A robot mower steers its front wheel through this gear, 90 degrees each way, with 5 N m at peak. Heights are from the top of the lower bearing's inner ring. A steel pinion, module 1.25 with 17 teeth, runs 38.75 mm from the axis, from 3 to 11. The upper bearing's ring begins at 35. The kingpin is 19.96 across with flats 17.2 apart from 0 to 19, and 17 across above; it must slide down 4 mm in the gear when the nose is lifted. A fixed stop arc, radius 16.5 to 19.5, hangs down to 7 and ends 1.5 mm beyond 95 degrees each side of the point opposite the pinion. Posts stand beyond a radius of 31; a plate below reaches up to 2.5, with a 27 mm hole, and a bridge above starts at 14, with a 26.5 mm hole. It is dry inside, and 30,000 are made yearly.

The centre distance fixes 45 teeth, a 2.65:1 reduction and an outside of 58.8 mm, inside the posts. PA6-GF30 runs quietly on steel and is moulded complete, with no hobbing.

**Teeth.** 5 N m at 28.1 mm is 178 N. Over 8 mm of width that bends a tooth with about 45 MPa. Sharp corners at the roots could double that stress in glass-filled nylon and start a crack. So each root has a radius of 0.3 mm, with which the stress rises about 1.6 times, to 72 MPa at peak; this nylon breaks at about 110 MPa when it is moist. The radius stays within the 0.31 mm left under the pinion's tips. Its teeth and the pinion's are each 0.12 thinner than half the pitch, which gives 0.24 of backlash.

**Hub.** It fills the space between the inner rings but for 0.2 mm, so they keep the gear at its height while the kingpin slides. The bore's flats have 0.1 mm of play at the foot, and more above it by draft. With the kingpin dropped, 15 mm stay engaged, and peak torque would press their edges with about 20 MPa if they bore evenly along the kingpin; the draft puts more of it at the foot.

**Stop.** The upper side is recessed to a 3 mm web, which makes room for the fixed arc. One 3 mm rib in the recess, opposite the pinion, meets the arc's ends 5 degrees past the range.

The gate sits on a tooth behind that rib, which the pinion never reaches.

The model, in CadQuery:

```python
"""Steering gear. Its long hub lies between the bearings' inner rings; the kingpin's flats slide in it.

Heights here are from the ground: the top of the lower bearing's inner ring is at z = 127.
"""

import math
import cadquery as cq

WALL = 3
DRAFT, FINE_DRAFT = 1, 0.6
CORNER_R = WALL / 2
LOWER_BEARING = (20, 32, 7)
LOWER_BEARING_Z = 120
UPPER_BEARING_Z = 162
LOWER_BEARING_TOP = LOWER_BEARING_Z + LOWER_BEARING[2]
GEAR_Z = 130
GEAR_W = 8
MODULE = 1.25
GEAR_TEETH = 45
BACKLASH = 0.12
ROOT_R = 0.3  # in the teeth's roots, clear of the pinion's tips
STOP_RIB = 3
KINGPIN_FLAT = 17.2


def lean(height, draft=DRAFT):
    """How far a drafted wall moves in over that height."""
    return abs(height) * math.tan(math.radians(draft))


def polar(r, angle):
    return (r * math.cos(math.radians(angle)), r * math.sin(math.radians(angle)))


def gear_face(teeth, start, z):
    """Involute teeth at 20 degrees; the first points toward start."""
    pitch_r = MODULE * teeth / 2
    base, root, tip = pitch_r * math.cos(math.radians(20)), pitch_r - 1.25 * MODULE, pitch_r + MODULE
    involute = lambda r: math.degrees(math.tan(math.acos(base / r)) - math.acos(base / r))
    half = lambda r: math.degrees((math.pi * MODULE / 2 - BACKLASH) / 2 / pitch_r) + involute(pitch_r) - involute(max(r, base))
    radii = [root + (tip - root) * k / 4 for k in range(5)]
    face = cq.Workplane("XY", origin=(0, 0, z)).moveTo(*polar(root, start - half(root)))
    for k in range(teeth):
        middle, following = start + 360 * k / teeth, start + 360 * (k + 1) / teeth
        rising, falling = [[polar(r, middle + side * half(r)) for r in radii] for side in (-1, 1)]
        face = (
            face.spline(rising[1:], includeCurrent=True)
            .lineTo(*falling[-1])
            .spline(falling[-2::-1], includeCurrent=True)
            .lineTo(*polar(root, following - half(root)))
        )
    return face.close()


root = MODULE * (GEAR_TEETH / 2 - 1.25)
top, rim, foot, end = GEAR_Z + GEAR_W, root - 2.6, LOWER_BEARING_TOP, UPPER_BEARING_Z - 0.2
floor = GEAR_Z + WALL

gear = (
    gear_face(GEAR_TEETH, -90, GEAR_Z)
    .extrude(GEAR_W)
    .edges("|Z")
    .filter(lambda e: math.hypot(e.Center().x, e.Center().y) < root + 0.1)
    .fillet(ROOT_R)
)

recess = (
    cq.Workplane("XZ")
    .polyline([(0, floor), (rim - lean(top - floor, 2), floor), (rim, top), (0, top)])
    .close()
    .revolve(360, (0, 0), (0, 1))
)
hub = (
    cq.Workplane("XZ")
    .polyline([
        (0, foot),
        (23.6 / 2 - lean(GEAR_Z - foot), foot),
        (23.6 / 2, GEAR_Z),
        (25 / 2, floor),
        (25 / 2 - lean(end - floor, FINE_DRAFT), end),
        (0, end),
    ])
    .close()
    .revolve(360, (0, 0), (0, 1))
)
gear = (
    gear.cut(recess)
    .union(hub)
    .edges("%CIRCLE")
    .filter(lambda e: e.radius() > 5 and foot + 1 < e.Center().z < floor + 0.1)
    .fillet(CORNER_R)
)

# A drafted rib from the hub to the rim
rib_length, rib_lean = rim + 1 - 11, lean(top - floor, FINE_DRAFT)
rib = (
    cq.Workplane("XY", origin=(0, 11 + rib_length / 2, floor))
    .rect(STOP_RIB, rib_length)
    .workplane(offset=top - floor)
    .rect(STOP_RIB - 2 * rib_lean, rib_length - 2 * rib_lean)
    .loft(ruled=True)
)

# The bore with the kingpin's flats, widening upward
bore_r, bore_lean = (LOWER_BEARING[0] + 0.15) / 2, lean(end - foot, FINE_DRAFT)
flats = (
    cq.Workplane("XY", origin=(0, 0, foot))
    .rect(30, KINGPIN_FLAT + 0.1)
    .workplane(offset=end - foot)
    .rect(30 + 2 * bore_lean, KINGPIN_FLAT + 0.1 + 2 * bore_lean)
    .loft(ruled=True)
)
bore = (
    cq.Workplane("XZ")
    .polyline([(0, foot), (bore_r, foot), (bore_r + bore_lean, end), (0, end)])
    .close()
    .revolve(360, (0, 0), (0, 1))
    .intersect(flats)
)

result = gear.union(rib).cut(bore)
```
